- Keeps a welded box girder square under a cart's deck.
- Inside the girder: 225 mm between the side walls, 292 mm from the bottom flange up to the deck's underside.
- Long fillet welds run along the girder's inner corners.
- The deck presses down with 98 kPa. One piece stands every 400 mm, so its share is 0.0981 x 225 x 400 = 8.8 kN.
- The girder is open below past its flange's ends; indoor dust.
- 600 a year.

This is a plain cross wall: 225 x 292 in 10 mm S235, laser-cut, welded to both side walls and painted with the frame.

All four corners are cut off by 15 mm, so the girder's long welds pass without a break and the plate seats against the walls. That leaves 195 mm of top edge under the deck: 8,800 / (195 x 10) = 4.5 MPa.

A 100 mm hole in the middle leaves 125 mm of width. Even if that alone carried the load it would see 7 MPa, so the plate's edges still do the work of holding the walls square.

CAD program (FreeCAD, mm):

```python
"""Diaphragm."""

import FreeCAD as App
import Part
from FreeCAD import Vector

DECK_Z = 500
PLATE_T = 10
WEB_T = 12
FRAME_Z = DECK_Z - PLATE_T
SKIRT_Z = 100
SIDE_Y = 1040
SIDE_CUT = (1510, 1300, 80)
WEB_Y = 803  # the inner web's face toward the wheel
GIRDER_W = SIDE_Y - WEB_T - WEB_Y
SNIPE = 15
MANHOLE = 100
WELD_LAND = 8
GIRDER_FLANGE_Z = SKIRT_Z + SIDE_CUT[2] + WELD_LAND
height = FRAME_Z - GIRDER_FLANGE_Z - PLATE_T
manhole = True

x = GIRDER_W / 2
plan = Part.makePolygon([
    Vector(-x + SNIPE, -height, 0),
    Vector(x - SNIPE, -height, 0),
    Vector(x, -height + SNIPE, 0),
    Vector(x, -SNIPE, 0),
    Vector(x - SNIPE, 0, 0),
    Vector(-x + SNIPE, 0, 0),
    Vector(-x, -SNIPE, 0),
    Vector(-x, -height + SNIPE, 0),
    Vector(-x + SNIPE, -height, 0),
])
part = Part.Face(plan).extrude(Vector(0, 0, PLATE_T))
if manhole:
    part = part.cut(Part.makeCylinder(MANHOLE / 2, PLATE_T, Vector(0, -height / 2, 0)))

result = part
Part.show(result)
```
